The lid of a small instrument housing is only 4 mm thick and sags along its left and right edges. Each edge needs a stiffener that also closes the gap above the side window.

Datum: the inner face of the front rail. The rear rail's inner face is at 240 mm. Both rails are 30 mm high and flush with the lid's underside, and the window's top edge is 30.3 mm below the lid. The lid has M6 clearance holes over each edge, at 60 and 180 mm, and can be screwed from above only. Their exact place varies a little with the lid.

The lid carries about 0.6 kg of instruments and a hand during service. The window stands right below the edge, so no tool gets in from underneath. Each housing takes two; that makes 20 a year.

Since screws can come only from above, and their holes wander, fixed threads would be awkward. A slotted aluminium profile solves both: M6 slot nuts slide in from the end and move to wherever the lid's holes are.

I take 30 x 30 mm profile in 6063. Its height matches the rails and ends 0.3 mm above the window, so the gap is closed without pressing on the pane. Its depth is what stiffens the 4 mm lid.

The length is 239.5 ± 0.3 mm, sawn square to fit between the rails. The whole gap of 240 mm would leave no play, and a tie sawn slightly long wouldn't go in. This length leaves 0.2 to 0.8 mm. The ends need no holes or brackets: the tie hangs from the lid by its two screws, and the rails keep it from shifting lengthwise. Sawing is the only operation.

CAD program (CadQuery, mm):

```python
"""Box tie, drawn standing on end: z runs along it from the rear rail to the front one. Both ends are alike."""

import cadquery as cq

PROFILE = 30
PROFILE_CORE = 6.8
BOX_Y = (525, 795)
END_PLAY = 0.5  # in all, between the rails: 0.2 to 0.8 when sawn to 0.3 either way
PROFILE_SLOT = [(15, 4.1), (12.8, 4.1), (12.8, 8.2), (10, 8.2), (6, 4.2)]


def profile_outline():
    """The 30 x 30 section with four 8 mm slots."""
    side = [(x, -y) for x, y in PROFILE_SLOT] + PROFILE_SLOT[::-1] + [(15, 14), (14, 15)]
    return [p for c, s in ((1, 0), (0, 1), (-1, 0), (0, -1)) for p in [(x * c - y * s, x * s + y * c) for x, y in side]]


def profile(length):
    return (
        cq.Workplane("XY")
        .polyline(profile_outline())
        .close()
        .extrude(length)
        .faces(">Z")
        .workplane(origin=(0, 0, 0))
        .hole(PROFILE_CORE)
    )


BOX_D = BOX_Y[1] - BOX_Y[0]

result = profile(BOX_D - PROFILE - END_PLAY)
```
